Where two leads, 5 and 4 mm thick, cross under a running toothed belt, something must keep them down on the lift's base plate. The pulleys' lowest edge is 38 mm above that plate. The belt crosses the leads at 30° off square, within 3 mm of the middle between two M4 threads that lie 19 mm to either side of the leads' line. The leads may lie side by side or one on the other, up to 11 mm high, and must not chafe or be pinched. There is no load beyond the leads' own spring. The place is dry and indoors, and 400 pieces are used a year.

Two leads need a low tunnel with a foot on each side. I laser-cut it from 1.5 mm DC01, bend it to a hat and zinc plate it.

The tunnel is 20 mm wide and 12 mm high inside, so the leads fit even when one lies on the other at 11 mm. Its top is 13.5 mm above the plate, which leaves 24.5 mm to the pulleys.

It is 44 mm long. The belt runs aslant: over the tunnel's 20 mm width it stays within about 9 mm of the middle. A length of 22 mm each way covers that with room to spare, so a lead cannot rise into the belt at the ends.

The leads' own spring presses them against the inner edges of the tunnel's two mouths. Left sharp from the laser, these would chafe them, so both are rounded to 0.5 mm, a third of the sheet. They are two long edges on one face of the flat blank, and I round them over their whole length, feet and all, before it is bent and plated.

The feet reach 25 mm from the middle. With 1.5 mm bend radii their flat begins at 13 mm, and the M4 button heads at 19 mm sit fully on it. The holes are 4.5 mm.

The model, in FreeCAD:

```python
"""Cable saddle. Covers a camera's and a light's leads where they pass under the belts."""

import FreeCAD as App
import Part
from FreeCAD import Vector
import math

SADDLE_L = 44
SADDLE_SPAN = 20
SADDLE_H = 12
SADDLE_T = 1.5
SADDLE_SCREW = 19
SADDLE_EDGE_R = 0.5  # where the leads bear on the mouths
CLEAR = {3: 3.4, 4: 4.5, 5: 5.5, 6: 6.6, 8: 9, 10: 11}


def rounded(corners):
    """A closed face from (point, radius) pairs with square corners."""
    edges = []
    last = corners[-1][0]  # a sharp corner
    for k, (p, r) in enumerate(corners):
        start = end = p
        if r:
            back = (corners[k - 1][0] - p).normalize()
            ahead = (corners[(k + 1) % len(corners)][0] - p).normalize()
            start = p + back * r
            end = p + ahead * r
            middle = p + (back + ahead) * (r * (1 - math.sqrt(0.5)))
        edges.append(Part.LineSegment(last, start).toShape())
        if r:
            edges.append(Part.Arc(start, middle, end).toShape())
        last = end
    return Part.Face(Part.Wire(edges))


def hat(span, height, foot, t, r, x):
    """A hat section standing on z = 0: inside span and height, feet out to +-foot."""
    s = span / 2
    return rounded([
        (Vector(x, -foot, 0), 0),
        (Vector(x, -s, 0), r + t),
        (Vector(x, -s, height), r),
        (Vector(x, s, height), r),
        (Vector(x, s, 0), r + t),
        (Vector(x, foot, 0), 0),
        (Vector(x, foot, t), 0),
        (Vector(x, s + t, t), r),
        (Vector(x, s + t, height + t), r + t),
        (Vector(x, -s - t, height + t), r + t),
        (Vector(x, -s - t, t), r),
        (Vector(x, -foot, t), 0),
    ])


section = hat(SADDLE_SPAN, SADDLE_H, SADDLE_SCREW + 6, SADDLE_T, SADDLE_T, -SADDLE_L / 2)
saddle = section.extrude(Vector(SADDLE_L, 0, 0))
for side in (-1, 1):
    saddle = saddle.cut(Part.makeCylinder(CLEAR[4] / 2, SADDLE_T, Vector(0, side * SADDLE_SCREW, 0)))
mouths = [e for e in saddle.Edges if e.BoundBox.XLength < 0.01 and abs(e.CenterOfMass.z - SADDLE_H) < 0.01]
saddle = saddle.makeFillet(SADDLE_EDGE_R, mouths)  # runs on down the walls and under the feet

result = saddle
Part.show(result)
```
